- Sets the spring force, and with it the trip torque, of an overload clutch.
- Measure from the face that bears on the spring; minus is towards the spring.
- Hub thread: M48 × 1.5, present from -17.4 to +12.1 mm at the normal setting.
- Beyond the thread the hub is 46 mm in diameter. At -48.4 mm a 45° ramp begins, which rises to 54 mm.
- Spring: 83 mm outside, 57.6 mm inside, 56 mm long at the setting and 44.5 mm when solid. Each trip shortens it by another 1.6 mm. It needs guiding from inside.
- The spring must never go solid, however far someone tightens the nut. Force up to 5.4 kN.
- A fitter sets it with hand tools. It must then stay put, and the thread must survive repeated setting.
- Required: 300 a year.

One skirt answers two of the demands. At 55.5 mm outside it guides the spring with about 1 mm of room all round. At 46 mm long it runs onto the hub's ramp after 4.9 mm of tightening. The spring is then 51.1 mm long, or 49.5 mm in a trip, which is 5 mm short of solid.

The head is 79 mm across and 12 mm thick. The thread is 22 mm long and continues into the skirt, whose bore then opens to 49 mm to pass over the hub's thread.

Four 8 mm holes lie around the rim. Three are blind, 9 mm deep, for a pin spanner. The fourth is tapped right through for a brass-tipped screw, which locks on the hub's thread without marring it.

I turn it from C45 and cut the spring face, skirt and thread in one chucking, so that the face runs true to the thread and presses the spring evenly.

The model, in build123d:

```python
"""Adjusting nut."""

from build123d import *

EDGE = 0.5
LEAD_IN = 1
THREAD_D = 48
NUT_D, NUT_T, SKIRT_D = 79, 12, 55.5
SKIRT_L, SKIRT_BORE, NUT_THREAD_L = 46, 49, 22  # the skirt meets the hub's ramp before the spring closes
NUT_HOLES, NUT_HOLE_D, NUT_HOLE_H = 4, 8, 9  # one takes the lock screw, the others a pin spanner
ON_PLANE = (Align.CENTER, Align.CENTER, Align.MIN)
UNDER_PLANE = (Align.CENTER, Align.CENTER, Align.MAX)


def radial(r, z, angle=0):
    """A place on a cylinder, its z pointing outward."""
    return Rot(Z=angle) * Pos(r, 0, z) * Rot(Y=90)


with BuildPart() as nut:
    Cylinder(NUT_D / 2, NUT_T, align=ON_PLANE)
    chamfer(nut.edges().filter_by(GeomType.CIRCLE), EDGE)
    Cylinder(SKIRT_D / 2, SKIRT_L, align=UNDER_PLANE)
    with Locations(Pos(Z=-SKIRT_L) * Rot(X=180)):
        CounterBoreHole(THREAD_D / 2, SKIRT_BORE / 2, SKIRT_L + NUT_T - NUT_THREAD_L)
    chamfer(nut.edges().group_by(Axis.Z)[0], LEAD_IN)
    lock, *spanner = [radial(NUT_D / 2, NUT_T / 2, i * 360 / NUT_HOLES) for i in range(NUT_HOLES)]
    with Locations(lock):
        Hole(NUT_HOLE_D / 2, NUT_D / 2)
    with Locations(spanner):
        Hole(NUT_HOLE_D / 2, NUT_HOLE_H)

result = nut.part
```
